Behind a spindle cartridge we need a wall that backs it against 800 N of thrust and carries the belt drive. Datum: the spindle axis and the rear face of the block that holds the cartridge. The cartridge, 90 mm across, ends 2 mm behind that face, with six M5 threads on a 78 mm circle, two of them level with the axis; screws are M5 x 16 and should engage 10. A 62.5 mm pulley enters with it. That pulley starts 11 back; the lower pulley, 56 mm across, starts 9.5 back and sits 77.24 below. The block takes two M6 screws, 31.5 either side, 95 below. The base lies 141 below, with M6 screws coming up at 0 and 42 either side, 9 back. Bolt heads of 13 mm stand on it 63 either side, 4.5 back. Behind, the drive needs M6 threads 50 either side, at 12 above and 44.24 and 110.24 below. 200 a year, kept light.

I mill this from 18 mm aluminium plate, which gives the foot room for M6 threads 13.5 mm deep in its edge. A 2 mm recess, 91 mm wide, takes the cartridge's end with play, so the block alone sets its axis.

Behind the recess stays a 6 mm web: an M5 x 16 screw then engages 10 mm. The web has a 65 mm hole, which the cartridge's pulley passes on its way in. From the rear, a 10 mm deep pocket makes room for the belt and lower pulley. It is 88 mm wide because the M5 heads reach 86.5 mm across, and it also takes the heads of the two screws into the block.

The front 12 mm of the plate narrows to 112 mm lower down, which passes the base's bolt heads by 0.5 mm a side. The foot is 104 mm wide. The six drive holes are tapped right through. Powder coat is masked at the joints.

The model, in FreeCAD:

```python
"""Upright. The origin is on the spindle axis at the plate's rear face, 18 mm behind the block's; y runs up, and z forward to the block."""

from math import cos, radians, sin, tan
import FreeCAD as App
import Part
from FreeCAD import Vector

PITCH = {4: 0.7, 5: 0.8, 6: 1, 8: 1.25}
CLEAR = {4: 4.5, 5: 5.5, 6: 6.6, 8: 9}
AXIS_Z = 150
PAD_Y = 77
CENTRES = 77.24
BASE_T = 9
PAD_T = 12
UPRIGHT_T = 18
TOP = 60
SHOULDER = 30
WAIST = -44
SKIRT = -126
FOOT = BASE_T - AXIS_Z
WIDE = 65
NARROW = 62
PAD_WIDE = 60
PAD_NARROW = 56
INSIDE_R = 4.5
CROWN = [(24, TOP - 2.5, INSIDE_R), (26.5, TOP, 1)]
HEAD_HALF = CROWN + [(32, TOP, 3), (WIDE, SHOULDER, 6), (WIDE, WAIST + 8, 3), (NARROW, WAIST, INSIDE_R)]
FOOT_HALF = [(PAD_NARROW - 4, SKIRT - 4, INSIDE_R), (PAD_NARROW - 4, FOOT, 1)]
UPRIGHT_HALF = HEAD_HALF + [(NARROW, SKIRT, 1), (PAD_NARROW, SKIRT, INSIDE_R)] + FOOT_HALF
PAD_HALF = CROWN + [(29, TOP, 2), (PAD_WIDE, 26, 6), (PAD_WIDE, -22, 6), (PAD_NARROW, -28, 10), (PAD_NARROW, SKIRT, 3)] + FOOT_HALF
CASE_Y = PAD_Y + UPRIGHT_T
TIE_X, TIE_UP, CLAMP_SPAN = 50, 12, 66
CASE_SCREWS = [(x, TIE_UP) for x in (-TIE_X, TIE_X)]
CLAMP_SCREWS = [(x, s * CLAMP_SPAN / 2 - CENTRES) for x in (-TIE_X, TIE_X) for s in (-1, 1)]
RECESS_L, WEB_T, WEB_BORE, POCKET_W = 2, 6, 65, 88
PED_SCREWS = [(x, 46) for x in (-31.5, 31.5)]
UPRIGHT_FEET = [(x, PAD_Y + UPRIGHT_T / 2) for x in (-42, 0, 42)]
M6_DEEP = 13.5
HOUSING_ROOM = 91
MOUNT_PCD = 78
DOWN = Vector(0, 0, -1)


def circle_of(pcd, n=6, start=30):
    return [(pcd / 2 * cos(radians(start + 360 * k / n)), pcd / 2 * sin(radians(start + 360 * k / n))) for k in range(n)]


MOUNT_SCREWS = circle_of(MOUNT_PCD, start=0)  # their heads stand clear of the belt


def outline(half):
    """Symmetric outline with rounded corners."""
    corners = [(-x, y, r) for x, y, r in half] + half[::-1]
    points = [Vector(x, y, 0) for x, y, r in corners]
    bends = []
    for i, (x, y, r) in enumerate(corners):
        corner = points[i]
        back = (points[i - 1] - corner).normalize()
        ahead = (points[(i + 1) % len(points)] - corner).normalize()
        inward = (back + ahead).normalize()
        angle = back.getAngle(ahead) / 2
        reach = r / tan(angle)
        bends.append((corner + back * reach, corner + inward * (r / sin(angle) - r), corner + ahead * reach))
    edges = []
    for bend, following in zip(bends, bends[1:] + bends[:1]):
        edges.append(Part.Arc(*bend).toShape())
        edges.append(Part.LineSegment(bend[2], following[0]).toShape())
    return Part.Face(Part.Wire(edges))


def slot(length, width):
    """Slot from the origin along -y, length between centres."""
    r = width / 2
    a, b = Vector(r, 0, 0), Vector(-r, 0, 0)
    c, d = Vector(-r, -length, 0), Vector(r, -length, 0)
    return Part.Face(Part.Wire([
        Part.Arc(a, Vector(0, r, 0), b).toShape(),
        Part.LineSegment(b, c).toShape(),
        Part.Arc(c, Vector(0, -length - r, 0), d).toShape(),
        Part.LineSegment(d, a).toShape(),
    ]))


def holes(d, places):
    """Through holes along z."""
    return [Part.makeCylinder(d / 2, UPRIGHT_T, Vector(x, y, 0)) for x, y in places]


def tapped(d, deep):
    """Blind thread along -z, drilled three pitches deeper."""
    thread = Part.makeCylinder(d / 2, deep, Vector(0, 0, 0), DOWN)
    drill = Part.makeCylinder((d - PITCH[d]) / 2, deep + 3 * PITCH[d], Vector(0, 0, 0), DOWN)
    return thread.fuse(drill)


upright = outline(UPRIGHT_HALF).extrude(Vector(0, 0, UPRIGHT_T - PAD_T))
upright = upright.fuse(outline(PAD_HALF).extrude(Vector(0, 0, UPRIGHT_T))).removeSplitter()
upright = upright.cut(Part.makeCylinder(WEB_BORE / 2, UPRIGHT_T))
upright = upright.cut(Part.makeCylinder(HOUSING_ROOM / 2, RECESS_L, Vector(0, 0, UPRIGHT_T - RECESS_L)))
upright = upright.cut(slot(CENTRES, POCKET_W).extrude(Vector(0, 0, UPRIGHT_T - RECESS_L - WEB_T)))
upright = upright.cut(holes(CLEAR[5], MOUNT_SCREWS))
upright = upright.cut(holes(CLEAR[6], [(x, z + FOOT) for x, z in PED_SCREWS]))
upright = upright.cut(holes(6, CASE_SCREWS + CLAMP_SCREWS))  # M6
for x, y in UPRIGHT_FEET:
    foot = tapped(6, M6_DEEP).rotated(Vector(0, 0, 0), Vector(1, 0, 0), 90)
    upright = upright.cut(foot.translated(Vector(x, FOOT, CASE_Y - y)))

result = upright.removeSplitter()
Part.show(result)
```
